- Covers the front of a servo motor on a welding robot's elbow, and shields its mounting screws from spatter and knocks.
- The motor stands square on a flat plate, which is the datum. Its body is 60 mm square and 145 long.
- The motor is put in and taken out from behind, with the hood already in place.
- Its cable sockets begin 93 mm from the plate and must stay free. The rear of the motor should stand in open air to cool.
- Two M4 screws hold the hood. They pass on through the plate, 37 mm from the motor's axis, on two neighbouring sides.
- To tension a belt, the plate slides with the motor by up to 1.5 mm either way, along the diagonal between the two screws. The hood stands still on its screws.
- Room round the axis: 100 mm square.
- Volume: 600 a year.

The hood is an open-ended box, 88 mm square at the plate and 56 long, so 89 mm of the motor stands free behind it and the sockets are well clear. A square opening of 63.5 in its end lets the 60 mm motor through with about 1.6 mm on each side, and 1.5 at the screw posts. The plate's slide takes up to 1.1 mm of that.

I cast it in A356 in sand. The wall is 4 mm, the outside has 1.1° of draft, and the corners are rounded at 20. The rim is milled, so that it sits flat on the plate.

The two screws run in posts cast into the sides, 9 mm thick at the rim. Their heads bear 46 mm from the plate, at the bottom of 8 mm counterbores that open at the rear face. A key reaches them from behind, and spatter doesn't land on a standing head.

The posts are this thin for the motor's sake. With their draft they widen to 11 mm just below the opening and leave the motor 1.5 mm there, 0.4 more than the slide takes. Posts of 11 mm at the rim would widen to 13 and leave only 0.5 mm, so at the end of the plate's slide the motor would foul them by about 0.5 mm. Between counterbore and motor the wall is down to 1.25 mm at its thinnest, but it carries no load, since the heads bear below it.

The model, in FreeCAD:

```python
"""Motor hood."""

import math
import FreeCAD as App
import Part
from FreeCAD import Vector

DRAFT = 1.5  # on cast walls, unless another is given
CLEARANCE = {4: 4.5}
SINK = {4: 8}


def outline(z, w, r):
    """A square with corner radius r, at height z."""
    c = w / 2 - r
    arcs = [
        Part.makeCircle(r, Vector(u * c, v * c, z), Vector(0, 0, 1), 90 * k, 90 * k + 90)
        for k, (u, v) in enumerate(((1, 1), (-1, 1), (-1, -1), (1, -1)))
    ]
    edges = []
    for here, after in zip(arcs, arcs[1:] + arcs[:1]):
        edges += [here, Part.makeLine(here.Vertexes[-1].Point, after.Vertexes[0].Point)]
    return Part.Wire(edges)


def drafted(z, w, r, up, draft=DRAFT):
    """A square outline, drawn up with draft."""
    step = up * math.tan(math.radians(draft))
    return Part.makeLoft([outline(z, w, r), outline(z + up, w - 2 * step, r - step)], True, True)


def fillet_top(shape, z, r):
    return shape.makeFillet(r, [e for e in shape.Edges if e.CenterOfMass.z > z - 0.01])


MOTOR_FRAME = 60
HOOD_W, HOOD_L, HOOD_CORNER = 88, 56, 20
HOOD_SEAT = 46
HOOD_BOLT = 4
HOOD_BOLTS = ((37, 0), (0, 37))


def cone(x, y, z, d, length, draft=DRAFT):
    return Part.makeCone(d / 2, d / 2 - length * math.tan(math.radians(draft)), length, Vector(x, y, z))


def hood_skin():
    skin = drafted(-2.5, HOOD_W, HOOD_CORNER, HOOD_L + 2.5, draft=1.1)
    return fillet_top(skin, HOOD_L, 3)


def hood_core():
    core = drafted(-2.5, HOOD_W - 8, HOOD_CORNER - 6, HOOD_L - 1.5)
    core = fillet_top(core, HOOD_L - 4, 2)
    for x, y in HOOD_BOLTS:
        core = core.cut(cone(x, y, -5, 9, HOOD_L + 4, -1))  # posts, thin enough for the motor to slide with its plate
    opening = drafted(HOOD_L - 5, MOTOR_FRAME + 3.5, 5, 20)  # motor opening
    return core.fuse(opening).removeSplitter()


rim = Part.makeBox(100, 100, 4, Vector(-50, -50, -4))

hood = hood_skin().cut(hood_core()).cut(rim)
for x, y in HOOD_BOLTS:
    hood = hood.cut(Part.makeCylinder(CLEARANCE[HOOD_BOLT] / 2, HOOD_SEAT + 1, Vector(x, y, -0.5)))
    hood = hood.cut(Part.makeCylinder(SINK[HOOD_BOLT] / 2, 12, Vector(x, y, HOOD_SEAT)))

result = hood.removeSplitter()
Part.show(result)
```
